A corner cupboard needs a base across its front that looks like two shaped feet, with at least 60 mm of free height between them for a broom. Measured from the floor and the centreline, two upright stiles stand from 460 to 520 mm out on each side. They carry the weight, and each is notched 10 mm deep in front up to 188 mm. A 30 mm thick rail between them starts at 188 mm, flush with the front. The ends must stay inside lines that start 522 mm out at the front face and run inwards at 45° towards the back. A moulding 21 mm thick will cover the front from 168 to 210 mm and must be held without visible fasteners. The piece takes kicks and damp mopping; 40 are needed a year.

The stiles carry the cupboard, so this piece only has to close the front and survive kicks. I make it from 30 mm pine, sawn and routed, with painted faces. An 80 mm high cut-out leaves a band 108 mm deep in the middle.

Each foot is 71 mm wide at the floor and is shaped by a 72 mm radius. Its grain runs across, so it could snap off if it stood alone. The stile behind backs 52 mm of that width. There I cut the back away to leave a 10 mm lap that fills the notch, with 0.2 mm of play at the stile's inner edge.

The ends are bevelled at 45°. One 4 × 25 screw goes through each lap at 176 mm, where the moulding hides it. Four holes countersunk from behind, at the same height, take the screws that hold the moulding. The cut-out's inside corners keep a 3.5 mm radius for the cutter.

The model, in CadQuery:

```python
"""Plinth, lying on its back: x from the centreline, y up from the floor, the front face at z = 0."""

import cadquery as cq

HALF, OPENING, THICK = 520, 460, 30  # from the middle to a stile's edges; thickness of frame and doors
LAND = 2
OUTSIDE = HALF + LAND  # from the middle to where the planes of the bevels meet the front face
PLINTH, PLINTH_CUT = 188, 80
PLINTH_LAP = THICK / 3  # the stile keeps two thirds, as the leg
FOOT_STEP, FOOT, FOOT_R = (388, 67), 449, 72
CAP_TOP = 210
CAP_H = 42
FIT = 0.2
CORNER_R = 3.5  # inside corners of routed outlines
SCREWS = {"case": (4, 35), "trim": (4, 45), "plinth": (4, 25), "lock": (3, 20), "catch": (3, 16), "wall": (5, 80)}  # diameter, length
CLEAR = {3: 3.4, 4: 4.5, 5: 5.5}
SIDES = (1, -1)

FRONT = cq.Plane.XY()
BACK = cq.Plane(origin=(0, 0, -THICK), xDir=(-1, 0, 0), normal=(0, 0, -1))

PLINTH_SCREWS = [(s * (OPENING + 18), CAP_TOP - CAP_H + 8) for s in SIDES]  # under the cap
CAP_SCREWS = [(x, CAP_TOP - CAP_H + 8) for x in (-390, -130, 130, 390)]


def countersink(body, plane, screws, kind):
    d, length = SCREWS[kind]
    return (
        body.copyWorkplane(cq.Workplane(plane))
        .pushPoints(screws)
        .cskHole(CLEAR[d], 2 * d, 90, depth=length)
    )


plinth = (
    cq.Workplane("XY")
    .moveTo(*FOOT_STEP)
    .lineTo(FOOT_STEP[0], PLINTH_CUT)
    .lineTo(0, PLINTH_CUT)
    .lineTo(0, PLINTH)
    .lineTo(HALF, PLINTH)
    .lineTo(HALF, 0)
    .lineTo(FOOT, 0)
    # the same arc as from the step to the foot, drawn the other way
    .radiusArc(FOOT_STEP, -FOOT_R)
    .close()
    .extrude(-THICK)
    .edges("|Z")
    .edges(cq.selectors.NearestToPointSelector((FOOT_STEP[0], PLINTH_CUT, -THICK / 2)))
    .fillet(CORNER_R)
    .mirror("YZ", union=True)
)

# bevels both ends to the walls
bevelled = (
    cq.Workplane("XZ")
    .polyline([(-OUTSIDE, 0), (OUTSIDE, 0), (OUTSIDE - THICK, -THICK), (THICK - OUTSIDE, -THICK)])
    .close()
    .extrude(-PLINTH)
)
plinth = plinth.intersect(bevelled)

laps = (  # laps for the stiles
    cq.Workplane("XY", origin=(0, 0, -PLINTH_LAP))
    .pushPoints([(s * HALF, PLINTH / 2) for s in SIDES])
    .rect(2 * (HALF - OPENING + FIT), PLINTH)
    .extrude(-THICK)
)
plinth = plinth.cut(laps)

plinth = countersink(plinth, BACK, CAP_SCREWS, "trim")
plinth = countersink(plinth, FRONT, PLINTH_SCREWS, "plinth")

result = plinth
```
